This part stands between a robot arm's first joint and the shelf that carries the arm. Heights are from the shelf's top, on the joint's axis; x is at 0°.

- Shelf: four M8 threads on a 170 mm circle at 45°, two 8 mm dowels standing up 10 mm on a 160 mm circle at ±90°, and a 60 mm cable opening.
- Joint: its collar, 146 mm across, rests at 92 mm. Below it a 130 mm spigot reaches down 16 mm, with six radial M6 threads 8.5 mm below the collar, the first at 30°.
- A 3 mm pin stands 2 mm out of this part's top at 180°, radius 69.25 mm, and sets the joint's angle.
- The cable and its plug pass up the middle.
- Peak moment and peak torque are 430 N m each.
- Paint mist settles on it; 100 a year.

Cable, spigot and load are all round, so the foot is turned from 6061 hollow bar, with a 124 mm bore. At the top a socket of 130 mm, 16.5 mm deep, takes the spigot. Six countersunk M6 holes hold it from the side.

The outside narrows from 190 mm at the shelf to 148 mm at the neck. Round the socket that leaves a 9 mm wall, and 430 N m bends it with 430,000 / 128,800 = 3.3 MPa before the screw holes.

Four seats are milled down to 12 mm above the shelf. They are open at the top, so a key reaches the M8 screws straight from above, and they stay outside the neck. The joint turns the moment any way round; it is worst across two opposite screws, where one sees 430 / 0.17 = 2.5 kN.

Two reamed holes, 12 mm deep, fit the dowels, which take the torque. A 3 mm hole in the top face holds the pin. Powder coating lets the mist be wiped off. The underside, the screw seats, the top face, the socket and the dowel and pin holes are masked, as the coat is thicker than the play in the fits.

CAD program (build123d, mm):

```python
"""Arm foot."""

import math
from functools import cache
from types import SimpleNamespace
from build123d import *

FOOT_D = 190
FOOT_H = 92
FOOT_PCD = 170
FOOT_NECK = 148
LARGE = SimpleNamespace(
    size=32, d=150, length=197, cap=14, port_z=98, port_l=98, port_d=146, collar=3, blend=6,
    wall=5, cap_rim=35, spigot=130, spigot_l=16, radial=6, radial_l=16, seal_w=6, recess=111,
    gear_d=142, spline_d=110, pitch_d=82, outer_pcd=132, inner_pcd=100, bolt=5, bolts=12, outer_l=45, inner_l=35,
    spline_z=12, bearing_z=26, brim_z=49, can_z=53, land_z=59, land_end=72,
    can_d=104, stator_d=85, air_d=56, stator_z=68, stator_l=40, can_end=120, brake_z=129, brake_d=78, brake_l=20, standoff=26,
    bearing=("6808", 40, 52, 7), shaft_bore=33, tube=(30, 1.5), tube_seal=4, plug_l=14, pin=(3, 8), board_d=104, lead_x=-34, row=11.5,
    watts=800, ratio=100, ring_poles=36, lead=6, lead_hole=9, notch=15, lead_pad=3, grams=(900, 300, 650, 3100))
MEDIUM = SimpleNamespace(
    size=25, d=120, length=163, cap=12, port_z=82, port_l=75, port_d=114, collar=2.5, blend=5,
    wall=5, cap_rim=20, spigot=100, spigot_l=14, radial=5, radial_l=12, seal_w=5, recess=86,
    gear_d=110, spline_d=85, pitch_d=64, outer_pcd=102, inner_pcd=77, bolt=4, bolts=12, outer_l=35, inner_l=25,
    spline_z=10, bearing_z=20, brim_z=39, can_z=42, land_z=47, land_end=57,
    can_d=84, stator_d=70, air_d=46, stator_z=55, stator_l=36, can_end=95, brake_z=103, brake_d=62, brake_l=16, standoff=22,
    bearing=("6806", 30, 42, 7), shaft_bore=24, tube=(22, 1.5), tube_seal=4, plug_l=12, pin=(3, 8), board_d=86, lead_x=-27, row=11.5,
    watts=600, ratio=120, ring_poles=28, lead=4.6, lead_hole=7, notch=12, lead_pad=2.15, grams=(510, 185, 330, 1440))
SMALL = SimpleNamespace(
    size=17, d=86, length=118, cap=10, port_z=60, port_l=54, port_d=82, collar=2, blend=3,
    wall=4, cap_rim=10, spigot=72, spigot_l=10, radial=4, radial_l=10, seal_w=4, recess=61,
    gear_d=80, spline_d=60, pitch_d=44, outer_pcd=74, inner_pcd=54, bolt=3, bolts=12, outer_l=30, inner_l=20,
    spline_z=8, bearing_z=15, brim_z=31, can_z=33.5, land_z=37.5, land_end=46,
    can_d=62, stator_d=50, air_d=34, stator_z=45, stator_l=20, can_end=72, brake_z=80, brake_d=44, brake_l=11, standoff=18,
    bearing=("6804", 20, 32, 7), shaft_bore=15, tube=(13, 1), tube_seal=3, plug_l=8, pin=(2, 6), board_d=64, lead_x=-20, row=8.6,
    watts=150, ratio=100, ring_poles=22, lead=3, lead_hole=5.5, notch=10, lead_pad=1.15, grams=(140, 45, 110, 580))
for j in (LARGE, MEDIUM, SMALL):
    j.front, j.rear = j.collar + 0.5, j.length - j.cap
    j.radial_z = j.spigot_l / 2 + 0.5
    j.cap_pcd = j.d - 2 * j.wall - 4
    j.can_pcd = (j.can_d + j.stator_d) / 2
    j.front_seat, j.rear_seat = j.can_z + 2, j.can_end - 2
    j.lead_z = j.stator_z + j.stator_l - 1.5
    j.board_z = j.brake_z + 3 + j.standoff
    j.ring_z = j.board_z - 8.5
    j.tube_bore, j.board_bore = j.tube[0] - 2 * j.tube[1], j.tube[0] + 2
PIN_OUT = 2
SLIP = 0.05
SINK = 0.4
CLEARANCE = {3: 3.4, 4: 4.5, 5: 5.5, 6: 6.6, 8: 9, 10: 11}
X, Y, Z = Vector(1, 0, 0), Vector(0, 1, 0), Vector(0, 0, 1)
CUT = Mode.SUBTRACT
ON_BASE = (Align.CENTER, Align.CENTER, Align.MIN)


def polar(radius, angle):
    return radius * math.cos(math.radians(angle)), radius * math.sin(math.radians(angle))


def at(x, y, z, way=Z, across=None):
    """A place whose z looks along way: out of a face, for holes and screws."""
    return Location(Plane((x, y, z), x_dir=across, z_dir=way))


def bolt_circle(d, count, z, way=Z, start=0):
    return [at(*polar(d / 2, start + k * 360 / count), z, way) for k in range(count)]


def all_round(d, count, z, start):
    """Places that look outward from a cylinder about z."""
    return [at(*polar(d / 2, a), z, polar(1, a), polar(1, a + 90)) for a in (start + k * 360 / count for k in range(count))]


def within(frame, places):
    return [frame * place for place in places]


def sunk_by(places, depth):
    return [place * Pos(0, 0, -depth) for place in places]


def outline(corners):
    """A sketch through corners (u, v); a third number rounds the corner, or chamfers it if negative."""
    points, runs = [Vector(c[0], c[1]) for c in corners], []
    for k, (p, corner) in enumerate(zip(points, corners)):
        size = corner[2] if len(corner) > 2 else 0
        a, b = (points[k - 1] - p).normalized(), (points[(k + 1) % len(points)] - p).normalized()
        half = math.radians(a.get_angle(b)) / 2
        leg = size / math.tan(half) if size > 0 else -size
        runs.append((p + a * leg, p + (a + b).normalized() * (size / math.sin(half) - size) if size > 0 else None, p + b * leg))
    with BuildSketch() as sketch:
        with BuildLine():
            for (start, middle, end), following in zip(runs, runs[1:] + runs[:1]):
                if middle is not None:
                    ThreePointArc(start, middle, end)
                elif (end - start).length > 1e-6:
                    Line(start, end)
                if (following[0] - end).length > 1e-6:
                    Line(end, following[0])
        make_face()
    return sketch.sketch


def pad(sketch, axis, start, end, mode=Mode.ADD):
    """Extrudes a sketch drawn in (y, z), (x, z) or (x, y) along X, Y or Z."""
    plane = Plane.YZ if axis is X else Plane.XZ if axis is Y else Plane.XY
    extrude(Location(axis * start) * plane.location * sketch, end - start, dir=axis, mode=mode)


def turned(profile, mode=Mode.ADD):
    """Revolves corners (radius, z) about z."""
    revolve(Plane.XZ * outline(profile), Axis.Z, mode=mode)


def studs(places, d, length, mode=Mode.ADD):
    with Locations(*places):
        Cylinder(d / 2, length, align=ON_BASE, mode=mode)


def holes(places, d, depth):
    studs(sunk_by(places, depth), d, depth, CUT)


def cut_with(places, profile):
    tool = Solid.revolve((Plane.XZ * outline(profile)).face(), 360, Axis.Z)
    with Locations(*places):
        add(tool, mode=CUT)


def reamed(places, d, depth):
    """Blind holes for dowels, with the drill's point."""
    cut_with(places, [(0, 0), (d / 2, 0), (d / 2, -depth), (0, -depth - 0.3 * d)])


def countersunk(places, d, depth, sink=0):
    """Holes for ISO 10642 heads."""
    r, rim = CLEARANCE[d] / 2, 1.12 * d + sink
    cut_with(places, [(0, 0), (rim, 0), (r, r - rim), (r, -depth), (0, -depth)])


FOOT_SCREWS = bolt_circle(FOOT_PCD, 4, 0, Z, 45)
FOOT_DOWELS = bolt_circle(FOOT_PCD - 10, 2, 0, Z, 90)


def port_screws(j, d):
    """The radial screws of a socket whose mouth is z = 0."""
    return all_round(d, 6, -j.radial_z, 30)


def pin_place(j):
    """The place of the pin in a socket's face, which lets the joint's spigot in one way only."""
    return at(-(j.spigot + j.port_d + 1) / 4, 0, 0)


def socket(j, frame, d):
    r, depth = j.spigot / 2, j.spigot_l + 0.5
    cut_with([frame], [(0, 0), (r + 0.5, 0), (r, -0.5), (r, -depth), (0, -depth)])
    countersunk(within(frame, port_screws(j, d)), j.radial, (d - j.spigot) / 2 + 1, SINK)
    reamed([frame * pin_place(j)], j.pin[0], j.pin[1] - PIN_OUT + 1)


FOOT_SEAT, FOOT_SEATS = 12, [Rot(0, 0, turn) * Pos(FOOT_PCD / 2, 0) for turn in range(45, 360, 90)]


def foot_seat():
    return outline([(-9, -9, 8.9), (36, -9, 8.9), (36, 9, 8.9), (-9, 9, 8.9)])


@cache
def make_arm_foot():
    j = LARGE
    with BuildPart() as foot:
        turned([(j.spigot / 2 - 3, 0, -1), (FOOT_D / 2, 0, -0.5), (FOOT_D / 2, 8), (FOOT_NECK / 2, FOOT_H - 18), (FOOT_NECK / 2, FOOT_H), (j.spigot / 2 - 3, FOOT_H)])
        socket(j, Pos(0, 0, FOOT_H), FOOT_NECK)
        for place in FOOT_SEATS:
            pad(place * foot_seat(), Z, FOOT_SEAT, FOOT_H, CUT)
        holes(within(Pos(0, 0, FOOT_SEAT), FOOT_SCREWS), CLEARANCE[8], FOOT_SEAT)
        reamed([place * Rot(180, 0, 0) for place in FOOT_DOWELS], 8 + SLIP, 12)
    return foot.part


result = make_arm_foot()
```
